Microplates are put by hand into the nest of a pH robot, where a sprung button pushes them diagonally with 3.2 N against four locating pins, two along the front edge and two along the right. Each pin stands in a 4 mm bore through a 6 mm anodised aluminium plate, whose underside must stay flat; the bore's axis lies 3 mm outside the edge of the seated microplate, whose foot is upright for 2.5 mm above the nest. The pin should also lead in a plate that is set down 1 mm off, it gets wet with water and salt solution, and 240 are needed a year.

Two things define this pin: a cylinder that locates and a cone that leads in. The bore lies 3 mm from the plate's edge, so the collar is 6 mm across. It is 2.5 mm high, as high as the upright foot that it touches. Above it a cone narrows to 3.5 mm at 7 mm height, which catches a plate that is up to 1.25 mm off.

The shank is 4.024 mm, 0.024 mm tight in its bore, with a small taper at the end to start it; retaining compound helps to hold it. It is 5 mm long and ends 1 mm short of the nest's underside. The collar's shoulder sets the height.

The load, about 1 N a pin, decides nothing. Stainless 303 is turned from bar in two set-ups, then tumbled and passivated. It machines easily but resists chlorides less than 316, so spills should be wiped off.

The model, in CadQuery:

```python
"""Nest pin."""

import cadquery as cq

LEAD_IN = 0.5
NEST_PIN_D, NEST_PIN_H, NEST_PIN_TIP, NEST_PIN_SHANK, NEST_PIN_HOLE = 6, 7, 3.5, 5, 4


def guide_profile(d, tip, length=NEST_PIN_SHANK):
    """A cone on a short collar; its shank is 0.024 tight in its hole, and set with retaining compound."""
    shank, tail = NEST_PIN_HOLE / 2 + 0.012, -length
    return [(0, tail), (shank - 0.3, tail), (shank, tail + LEAD_IN), (shank, 0), (d / 2, 0), (d / 2, 2.5), (tip / 2, NEST_PIN_H), (0, NEST_PIN_H)]


profile = guide_profile(NEST_PIN_D, NEST_PIN_TIP)

result = cq.Workplane("XZ").polyline(profile).close().revolve(360, (0, 0, 0), (0, 1, 0))
```
